Design one eye that serves both ends of a lift cylinder, 100 pieces a year for 50 trucks.

Datum is the pin's axis, x along it, zero midway between the lugs.
- Lugs: inner faces at x = ±45.
- Pin: Ø24.96, hardened and ground, held in the lugs.
- Cylinder side: at the foot the eye joins a round base Ø75, at the head a piston rod Ø45. Both faces lie 22.5 mm from the pin's axis.

The cylinder pushes 33.9 kN when its relief valve opens and 51 kN in the proof test. It leans by less than 2° during a lift. The joint must take an M6 grease nipple that can be reached from the side at the foot and from the top at the head. Joining heat must not spoil the fit on the pin.

A 45 mm square bar suits both ends. Its flat faces lie 22.5 mm from the axis, and the full Ø45 rod lands on one of them. I saw it 88 mm long from S355, which welds well and leaves 1 mm to each lug.

The pin bears along that whole length: 33,900 / (25 x 88) = 15 MPa, and 23 MPa at proof. With so little swing, a greased plain bore is enough and I leave out a bush. The wall beside the bore is 10 mm at its thinnest.

The block is welded on solid. Only then is the 25 mm bore drilled and reamed, with a 0.6 mm lead-in at each mouth, so weld distortion does not matter. One hole for the nipple runs from the middle of a face into the bore; turning the block by 90° puts it at the side or on top.

CAD program (FreeCAD, mm):

```python
"""Ram eye."""

import FreeCAD as App
import Part
from FreeCAD import Vector

X = Vector(1, 0, 0)
Y = Vector(0, 1, 0)
SIDES = (-1, 1)  # left, right
LEAD_IN = 0.6  # chamfer at each mouth of a seat for a bush or pin
LUG_T, LUG_X = 12, 51  # a lug's thickness, and the distance of its middle from x = 0
RAM_EYE = 45


def holes(shape, points, d, way, depth):
    return shape.cut([Part.makeCylinder(d / 2, depth, p, way) for p in points])


def lead_ins(shape, points, d, way):
    """Chamfers at the mouths of holes that run along way."""
    return shape.cut([Part.makeCone(d / 2 + LEAD_IN, d / 2 - LEAD_IN, 2 * LEAD_IN, p, way) for p in points])


def seats(shape, pivots, d, width):
    """Holes for bushes or pins through a piece that lies about x = 0, with a lead-in at each end."""
    shape = holes(shape, on_x(-width / 2, pivots), d, X, width)
    for s in SIDES:
        shape = lead_ins(shape, on_x(s * width / 2, pivots), d, Vector(-s, 0, 0))
    return shape


def on_x(x, points):
    return [Vector(x, y, z) for y, z in points]


half = LUG_X - LUG_T / 2 - 1
eye = Part.makeBox(2 * half, RAM_EYE, RAM_EYE, Vector(-half, -RAM_EYE / 2, -RAM_EYE / 2))
eye = seats(eye, [(0, 0)], 25, 2 * half)
eye = holes(eye, [Vector(0, -RAM_EYE / 2, 0)], 6, Y, RAM_EYE / 2)  # grease nipple

result = eye.removeSplitter()
Part.show(result)
```
